The sliding lower end of a wearable seat's leg, 40,000 a year, in mud and rain. Datum: knee pin with the leg shortest; tube axis at y −42, y forward, z up.

- The tube leaves a D-shaped passage: R15.3 behind, flat 15.3 ahead, corners 10.3. It ends at z −348, and at z −220 with the leg extended.
- Its key, 7 wide, reaches in to y −28.7 and brings 9 N m. A 4 mm stop pin at z −332 reaches y −31.2 and ends a travel of 129 mm.
- A lock button, 14.2 square with lugs 17.2 across, sits at z −159 on an 8 mm spring. Its nose drops into one of five windows in the tube's back, 15.2 high and 32 apart from z −159 down. It moves 9 mm, its inner end from y −40 to −31, and carries 706 N.
- A bolt crosses the passage, its underside at z −138. Through it a peg 11.6 wide dips behind the axis to z −145.
- A rubber foot, socket 18 mm wide and 12 deep, its sole at z −388, takes 208 N fore and aft.
- A heel link, 10 thick, R12, swings 20 to 157° forward of straight down on a 5 mm pin at y −12, z −358.
- The 706 N and the 208 N are for sitting still. Dropping onto the seat, or all the weight on one leg, doubles both for a moment.

With the leg extended, the foot's 208 N acts 168 mm below the tube's end: 35 N m, and 70 N m for a moment, all fore and aft. That calls for an I-beam. Moulded in PA6-GF30, it has a flange about 4 mm thick in front and another behind, and a 3 mm web between them. Pockets from both sides form the web, and a zigzag of braces stiffens it. Crossed ribs on the back complete the round shape that slides in the passage.

The top stands at z −140, which leaves 80 mm in the tube at full extension. It is hollowed at the back for the peg. Below that, the button's pocket has a whole, flat floor with ribs beneath, because the button's load, 706 N and for a moment 1,412 N, rests there.

A keyway 7.4 mm wide and 2 mm deep runs down the front, with the stop pin's groove in its floor. A collar closes against the tube's end. Under it an 18.6 mm spigot with a small bead stretches the foot's socket and holds it. A fork in front takes the heel link, and ledges in its throat end the link's swing.

The model, in FreeCAD:

```python
"""Inner shank."""

import FreeCAD as App
import Part
from FreeCAD import Vector
from math import acos, atan2, cos, degrees, hypot, radians, sin, sqrt, tan

DRAFT = 1
CORE_DRAFT = 0.5
SHUT_OFF = 3
PLAY = 0.3  # sliding faces, a side
PIN_PLAY = 0.3  # running bores, on the diameter; a grooved pin's crests pass them
LEAD_IN = 0.5
TUBE_Y = -42
TUBE_LENGTH = 348
WINDOW_H = 15.2
WINDOW_Z = -159
WINDOW_PITCH = 32
WINDOWS = 5
STOP_PIN_Z = -332
STOP_PIN_D = 4
KEY_W = 7
TRAVEL = (WINDOWS - 1) * WINDOW_PITCH + 1  # it runs just past the last window, so that the button is sure to drop in
INNER_R, INNER_CORNER, INNER_TOP, PEG_ROOM_W = 15, 10, -140, 17
INNER_WEB, INNER_RIB, INNER_BAND = 3, 2.6, 7.2
INNER_PITCH = 2 * WINDOW_PITCH / 3
CELL_FLOOR, CELL_R, CELLS_W = 11.4, 0.9, 13  # the cells of the back: their floor, from the axis, their corners, and the width of the crossed ones
INNER_POCKET_Y, INNER_POCKET_R, INNER_HAUNCH = (-7.4, 10.6), 1, 5  # between the flanges; the web widens round the stop pin's groove
INNER_BRACE, INNER_BRACES, BRACE_GAP, INNER_END_WALL = 1.5, 8, 5, 3
PIN_GROOVE_DEEP, PIN_GROOVE_Z = 4.6, (STOP_PIN_Z - 6.5, STOP_PIN_Z + TRAVEL + STOP_PIN_D / 2 + 0.1)  # the stop pin's groove
KEYWAY_W, KEYWAY_DEEP, KEYWAY_FLARE = KEY_W + 0.4, 2, (1.5, 4)  # it has less play than the stop pin's groove; its mouth widens a side, over this length
TEE_Z, TEE_HALF, TEE_GAP = (WINDOW_Z - WINDOW_PITCH + 3, WINDOW_Z - WINDOW_PITCH + WINDOW_H / 2), 2.2, 5  # the cells behind the second window
COLLAR_R, COLLAR_END = 16.5, -370
COLLAR_CELLS_X, COLLAR_PITCH, COLLAR_RIB = (3.3, 13.6), 17, 2
LOCK_W = 14.2
LOCK_Y = (-23.7, 2)
LOCK_TRAVEL = 9
LOCK_R, LOCK_PLAY, LOCK_WALL = 1, 0.2, 4  # behind its nose the button is nearly square, and lies on a whole, flat floor
LOCK_LUG = (17.2, 5)  # across a lug on each unloaded side, and their height; they keep the button in
SPRING_D = 8
SPRING_WIRE = 0.8
SPRING_Y = (-19.5, LOCK_Y[1] + LOCK_TRAVEL)
FOOT_D = (27, 25)
FOOT_SPIGOT, FOOT_BEAD, SPIGOT_SLOT_X = (18.6, 12), (0.4, 4.5), ((-7.6, -4), (-1.3, 1.3), (4, 7.6))  # it fills the foot down to a closed sole; a bead round its end bites into the rubber
SPIGOT_EDGE_R = 2.5
LINK_PIVOT = (-12, -358)
LINK_T = 10
LINK_R = (12, 10.5)
LINK_PIN_D, FORK_W = 5, 18  # grooved pins ISO 8742
LUG_R = 8
LUG_THROAT = (9.5, 9.6)
SIDE = App.Rotation(Vector(1, 1, 1), 120)  # x along y, y along z, and the normal along x


def slope(angle):
    return tan(radians(angle))


def from_side(x):
    """The plane at x with y to the right and z up; its normal points along x."""
    return App.Placement(Vector(x, 0, 0), SIDE)


def from_back(y):
    """The plane at y with x to the right and z up; its normal points back."""
    return App.Placement(Vector(0, y, 0), App.Rotation(Vector(1, 0, 0), 90))


def outline(*points, r=0):
    """A polygon, always run anticlockwise, and the radius of its corners."""
    corners = [Vector(*point) for point in points]
    clockwise = sum(a.cross(b).z for a, b in zip(corners, corners[1:] + corners[:1])) < 0
    return corners[::-1 if clockwise else 1], r


def oblong(xs, ys, r=0):
    return outline((xs[0], ys[0]), (xs[1], ys[0]), (xs[1], ys[1]), (xs[0], ys[1]), r=r)


def across(width):
    return (-width / 2, width / 2)


def rounding(before, corner, after, r):
    """Start, middle and end of the arc that rounds a corner."""
    a, b = (before - corner).normalize(), (after - corner).normalize()
    half = a.getAngle(b) / 2
    return [corner + a * (r / tan(half)), corner + (a + b).normalize() * (r / sin(half) - r), corner + b * (r / tan(half))]


def wire(corners, r=0):
    if not r:
        return Part.makePolygon(corners + corners[:1])
    arcs = [rounding(corners[i - 1], corners[i], corners[(i + 1) % len(corners)], r) for i in range(len(corners))]
    edges = []
    for arc, following in zip(arcs, arcs[1:] + arcs[:1]):
        edges += [Part.Arc(*arc).toShape(), Part.makeLine(arc[2], following[0])]
    return Part.Wire(edges)


def flat(shape):
    return Part.Face(wire(*shape))


def outlines(shape, least=0):
    """The outlines of the faces that are larger than least."""
    return [outline(*[v.Point for v in face.OuterWire.OrderedVertexes]) for face in shape.Faces if face.Area > least]


def narrowed(corners, less):
    """The polygon with each side moved in by less."""
    points = []
    for i, corner in enumerate(corners):
        a = (corner - corners[i - 1]).normalize()
        b = (corners[(i + 1) % len(corners)] - corner).normalize()
        points.append(corner + Vector(-a.y - b.y, a.x + b.x, 0) * (less / (1 + a.dot(b))))
    return points


def drafted(shapes, plane, depth, draft=DRAFT):
    """Each of the shapes, laid on the plane and raised by depth (sunk, if that is negative), narrowing by the draft."""
    less, solids = abs(depth) * slope(draft), []
    for corners, r in shapes:
        ends = [point + Vector(0, 0, depth) for point in narrowed(corners, less)]
        if r:
            solid = Part.makeLoft([wire(corners, r), wire(ends, r - less)], True, True)
        else:
            sides = [[corners[i - 1], corners[i], ends[i], ends[i - 1]] for i in range(len(corners))]
            solid = Part.makeSolid(Part.makeShell([Part.Face(wire(side)) for side in [corners, ends] + sides]))
        solid.Placement = plane
        solids.append(solid)
    return solids


def both_ways(shapes, plane, depth, draft=DRAFT):
    """Widest at the plane, where the mould parts."""
    return [a.fuse(b) for a, b in zip(drafted(shapes, plane, depth, draft), drafted(shapes, plane, -depth, draft))]


def lattice(field, pitch, rib, crossing=(0, 0), least=5):
    """The cells that crossed ribs leave in a field; two ribs cross at crossing."""
    field, cells = flat(field), []
    box = field.BoundBox
    half = pitch / 2 - rib / sqrt(2)
    for i in range(int((box.XMin - crossing[0]) / pitch * 2) - 1, int((box.XMax - crossing[0]) / pitch * 2) + 2):
        for k in range(int((box.YMin - crossing[1]) / pitch * 2) - 1, int((box.YMax - crossing[1]) / pitch * 2) + 2):
            x, y = crossing[0] + i * pitch / 2, crossing[1] + k * pitch / 2
            if (i + k) % 2:
                cell = flat(outline((x - half, y), (x, y - half), (x + half, y), (x, y + half)))
                cells += outlines(cell.common(field), least)
    return cells


def round_cornered(shapes, plane, depth, draft, r):
    """Drafted pockets with their corners rounded."""
    pull, solids = plane.Rotation.multVec(Vector(0, 0, 1)), []
    for solid in drafted(shapes, plane, depth, draft):
        corners = [e for e in solid.Edges if abs(e.tangentAt(e.FirstParameter).dot(pull)) > 0.5]
        solids.append(solid.makeFillet(r, corners))
    return solids


def lozenge(a, ra, b, rb):
    """Two circles and the tangents between them."""
    way = degrees(atan2(b[1] - a[1], b[0] - a[0]))
    spread = degrees(acos((ra - rb) / hypot(b[0] - a[0], b[1] - a[1])))

    def on(centre, r, angle):
        return Vector(*centre) + Vector(r * cos(radians(way + angle)), r * sin(radians(way + angle)), 0)

    return Part.Wire([
        Part.Arc(on(a, ra, spread), on(a, ra, 180), on(a, ra, -spread)).toShape(),
        Part.makeLine(on(a, ra, -spread), on(b, rb, -spread)),
        Part.Arc(on(b, rb, -spread), on(b, rb, 0), on(b, rb, spread)).toShape(),
        Part.makeLine(on(b, rb, spread), on(a, ra, spread)),
    ])


def d_section(r, front, corner, y=0, z=0):
    """Round behind and square in front, about (0, y) at height z."""
    side = r - front * slope(DRAFT)
    start, end = Vector(r, y, z), Vector(-r, y, z)
    middle = Vector(0, y + front, z)
    right = rounding(start, Vector(side, y + front, z), middle, corner)
    left = rounding(middle, Vector(-side, y + front, z), end, corner)
    return Part.Wire([
        Part.Arc(end, Vector(0, y - r, z), start).toShape(),
        Part.makeLine(start, right[0]),
        Part.Arc(*right).toShape(),
        Part.makeLine(right[2], left[0]),
        Part.Arc(*left).toShape(),
        Part.makeLine(left[2], end),
    ])


def pin_bore(d, length, at=(0, 0)):
    """A cored bore through length, with a lead-in at both mouths."""
    r, end = d / 2, length / 2
    y, z = at
    half = [(r, end - LEAD_IN), (r + 2 * LEAD_IN, end + LEAD_IN), (0, end + LEAD_IN)]
    corners = [Vector(x, y + out, z) for out, x in half + [(out, -x) for out, x in half[::-1]]]
    return Part.Face(wire(corners)).revolve(Vector(0, y, z), Vector(1, 0, 0), 360)


def rib(a, b, thick):
    """A straight rib from a to b, seen along the pull."""
    a, b = Vector(*a), Vector(*b)
    way = (b - a).normalize()
    side = Vector(-way.y, way.x, 0) * (thick / 2)
    return outline(a - side, b - side, b + side, a + side)


def fork_ears(r, pin, reach):
    """The two ears of a fork, with round ends about the pin at (y, z); they grow from a root that lies reach along y from it."""
    (y, z), thin = pin, abs(reach) * slope(CORE_DRAFT)
    profile = Part.Face(lozenge(pin, r, (y + reach, z), r + abs(reach) * slope(2 * DRAFT)))
    profile.Placement = from_side(-FORK_W)
    room = drafted([oblong((LINK_T / 2 + PLAY - thin, FORK_W / 2 + thin), (z - 2 * r, z + 2 * r))], from_back(y + reach), reach * (1 + 2 * r / abs(reach)), CORE_DRAFT)
    ear = profile.extrude(Vector(2 * FORK_W, 0, 0)).common(room[0])
    return [ear, ear.mirror(Vector(0, 0, 0), Vector(1, 0, 0))]


def foot_spigot():
    """From the collar's end down."""
    r, (bead, bead_length), end = FOOT_SPIGOT[0] / 2, FOOT_BEAD, -FOOT_SPIGOT[1]
    out = FOOT_D[0] / 2
    slots = [oblong(xs, (end + INNER_END_WALL, -0.2)) for xs in SPIGOT_SLOT_X]
    section = [(0, 1), (r, 1), (r, end + bead_length + PLAY), (r + bead, end + bead_length), (r + bead, end), (0, end)]
    spigot = Part.Face(wire([Vector(x, 0, z) for x, z in section])).revolve(Vector(0, 0, 0), Vector(0, 0, 1), 360)
    rim = [e for e in spigot.Edges if isinstance(e.Curve, Part.Circle) and abs(e.CenterOfMass.z - end) < 0.01]
    spigot = spigot.makeFillet(SPIGOT_EDGE_R, rim)
    return spigot.cut(drafted(slots, from_back(-out), -out, CORE_DRAFT) + drafted(slots, from_back(out), out, CORE_DRAFT))


def inner_cells():
    """The cells between the ribs of the back."""
    band, floor = across(2 * INNER_BAND), WINDOW_Z - LOCK_W / 2 - LOCK_WALL
    crossing = WINDOW_Z - 2 * WINDOW_PITCH
    crossed = lattice(oblong(across(CELLS_W), (INNER_END_WALL - TUBE_LENGTH, crossing + INNER_PITCH)), INNER_PITCH, INNER_RIB, (0, crossing))
    rows = ((crossing + INNER_PITCH + INNER_RIB, TEE_Z[0] - INNER_RIB), (TEE_Z[1] + INNER_RIB, floor))  # the upper row's ribs stand under the lock button
    upright = [oblong(xs, row) for row in rows for xs in ((-INNER_BAND, -TEE_GAP), (-TEE_HALF, TEE_HALF), (TEE_GAP, INNER_BAND))]
    return [*crossed, oblong(band, TEE_Z), *upright]


def inner_pockets():
    """The pockets of the right side: a shallow one beside the lock, and deep ones between a zigzag of braces."""
    (back, front), out, web = INNER_POCKET_Y, INNER_R + 5, INNER_WEB / 2
    top, low, ends = WINDOW_Z - LOCK_W / 2 - LOCK_WALL, -TUBE_LENGTH + 1, (back - 1, front + 1)
    haunch = flat(outline((0, front - INNER_HAUNCH - web), (INNER_HAUNCH + web + 1, front + 1), (0, front + 1)))
    haunch = haunch.translated(Vector(0, 0, PIN_GROOVE_Z[0] - web)).extrude(Vector(0, 0, PIN_GROOVE_Z[1] - PIN_GROOVE_Z[0] + 2 * web))
    levels = [top - k * INNER_PITCH for k in range(INNER_BRACES + 1)]
    braces = [rib((ends[k % 2], a - BRACE_GAP / 2), (ends[1 - k % 2], b + BRACE_GAP / 2), INNER_BRACE) for k, (a, b) in enumerate(zip(levels, levels[1:]))]
    bays = flat(oblong(INNER_POCKET_Y, (low, top))).cut([flat(brace) for brace in braces])
    pockets = [pocket.cut(haunch) for pocket in round_cornered(outlines(bays), from_side(out), web - out, CORE_DRAFT, INNER_POCKET_R)]
    pockets += drafted([oblong(INNER_POCKET_Y, (top + INNER_END_WALL, INNER_TOP - INNER_END_WALL), INNER_POCKET_R)], from_side(out), LOCK_W / 2 + LOCK_WALL - out, DRAFT)
    return Part.makeCompound([pocket.translated(Vector(0, TUBE_Y, 0)) for pocket in pockets])


def peg_room():
    """In the top, for the strut's peg; it is open to the back, and its walls lean for the mould's shut-off."""
    low, out = WINDOW_Z + LOCK_W / 2 + INNER_RIB, INNER_R + 1
    return drafted([oblong(across(PEG_ROOM_W), (low, INNER_TOP + INNER_END_WALL), CELL_R + 1)], from_back(TUBE_Y - out), -out - SPRING_Y[1], SHUT_OFF)


def keyway():
    """Down the front, from the top to the collar."""
    half, top, (wider, lead) = KEYWAY_W / 2, INNER_TOP + LEAD_IN, KEYWAY_FLARE
    side = [(half, -TUBE_LENGTH), (half, top - lead), (half + wider, top)]
    return drafted([outline(*side, *[(-x, z) for x, z in side[::-1]])], from_back(TUBE_Y + INNER_R + 0.2), KEYWAY_DEEP + 0.2)


def collar_cells():
    """Two crosses and a slot between them, in the collar's back."""
    row = (COLLAR_END + INNER_RIB, -TUBE_LENGTH - COLLAR_RIB)
    cells = [oblong(across(2 * (COLLAR_CELLS_X[0] - COLLAR_RIB)), row, 0.5)]
    for hand in (-1, 1):
        xs = [hand * x for x in COLLAR_CELLS_X]
        cells += lattice(oblong(xs, row), COLLAR_PITCH, COLLAR_RIB, (sum(xs) / 2, sum(row) / 2), 3)
    return cells


def fork_cells():
    """Between the fork's ears and beside them."""
    z = LINK_PIVOT[1]
    beside = [oblong((hand * (FORK_W / 2 + 0.4), hand * (COLLAR_CELLS_X[1] - 0.4)), (COLLAR_END + INNER_RIB, -TUBE_LENGTH - COLLAR_RIB), 0.5) for hand in (-1, 1)]
    return [oblong(across(LINK_T - 0.4), (z - LUG_THROAT[1] + INNER_RIB, z + LUG_THROAT[1] - INNER_RIB), 0.8), *beside]


def pin_groove():
    """Down the front, for the stop pin."""
    r, deep = STOP_PIN_D / 2 + 0.5, PIN_GROOVE_DEEP + 0.2
    low, high = (0, PIN_GROOVE_Z[0] + r), (0, PIN_GROOVE_Z[1] - r)
    narrow = r - deep * slope(DRAFT)
    groove = Part.makeLoft([lozenge(low, r, high, r), lozenge(low, narrow, high, narrow).translated(Vector(0, 0, deep))], True, True)
    groove.Placement = from_back(TUBE_Y + INNER_R + 0.2)
    return groove


def make_inner_shank():
    out, lock = COLLAR_R + 1, across(LOCK_W + 2 * LOCK_PLAY)
    lug_w, lug_h = [across(size + 4 * PLAY) for size in LOCK_LUG]
    lock_pocket = [oblong(xs, [WINDOW_Z + z for z in zs], r) for xs, zs, r in ((lock, lock, LOCK_R), (lug_w, lug_h, 0.6))]
    y, z = LINK_PIVOT

    shank = Part.Face(d_section(INNER_R, INNER_R, INNER_CORNER, TUBE_Y, -TUBE_LENGTH)).extrude(Vector(0, 0, TUBE_LENGTH + INNER_TOP))
    shank = shank.makeChamfer(2 * LEAD_IN, [e for e in shank.Edges if e.CenterOfMass.z > INNER_TOP - 0.01])
    collar = Part.makeLoft([d_section(COLLAR_R - less, COLLAR_R - less, INNER_CORNER + 3, TUBE_Y, level) for less, level in ((0, -TUBE_LENGTH), (1, COLLAR_END))], True)
    ears = fork_ears(LUG_R, LINK_PIVOT, TUBE_Y + 11 - y)

    # the throat, whose ledges stop the link
    width = LINK_T + 2 * PLAY
    throat = Part.makeBox(width, y - LUG_THROAT[0] - TUBE_Y - 10, 2 * LUG_THROAT[1], Vector(-width / 2, TUBE_Y + 10, z - LUG_THROAT[1]))
    throat = throat.cut(Part.makeCylinder(LINK_R[0] + 0.4, width + 2, Vector(-width / 2 - 1, y, z), Vector(1, 0, 0)))
    shank = shank.fuse(collar).fuse([*ears, throat]).removeSplitter()

    pockets = inner_pockets()
    shank = shank.cut(round_cornered(inner_cells(), from_back(TUBE_Y - out), CELL_FLOOR - out, DRAFT, CELL_R))
    shank = shank.cut([pockets, pockets.mirror(Vector(0, 0, 0), Vector(1, 0, 0))])
    shank = shank.cut(drafted(collar_cells(), from_back(TUBE_Y - out), INNER_WEB / 2 - out, CORE_DRAFT))
    shank = shank.cut(drafted(fork_cells(), from_back(y), y - TUBE_Y - INNER_WEB / 2, CORE_DRAFT))
    shank = shank.cut(drafted(lock_pocket, from_back(TUBE_Y - INNER_R - 0.5), -INNER_R - 0.5 - SPRING_Y[1], CORE_DRAFT))

    # the spring's seat
    seat_r = SPRING_D / 2 - SPRING_WIRE - 0.4
    seat = Part.makeCone(seat_r, seat_r - 3 * slope(8), 3, Vector(0, TUBE_Y + SPRING_Y[1], WINDOW_Z), Vector(0, -1, 0))
    shank = shank.fuse(seat).removeSplitter()

    shank = shank.cut(pin_groove())  # its round end seats the stop pin
    shank = shank.cut([*peg_room(), *keyway()])
    shank = shank.common(both_ways([oblong(across(4 * out), (COLLAR_END, INNER_TOP))], from_back(TUBE_Y), 4 * out, CORE_DRAFT)[0])
    shank = shank.fuse(foot_spigot().translated(Vector(0, TUBE_Y, COLLAR_END)))
    shank = shank.cut(drafted([oblong(xs, (COLLAR_END - 1, COLLAR_END + COLLAR_RIB)) for xs in SPIGOT_SLOT_X[::2]], from_back(TUBE_Y + out), out, CORE_DRAFT))  # cores the roots of the ears
    shank = shank.cut(pin_bore(LINK_PIN_D + PIN_PLAY, FORK_W, LINK_PIVOT))
    return shank.removeSplitter()


result = make_inner_shank()
Part.show(result)
```
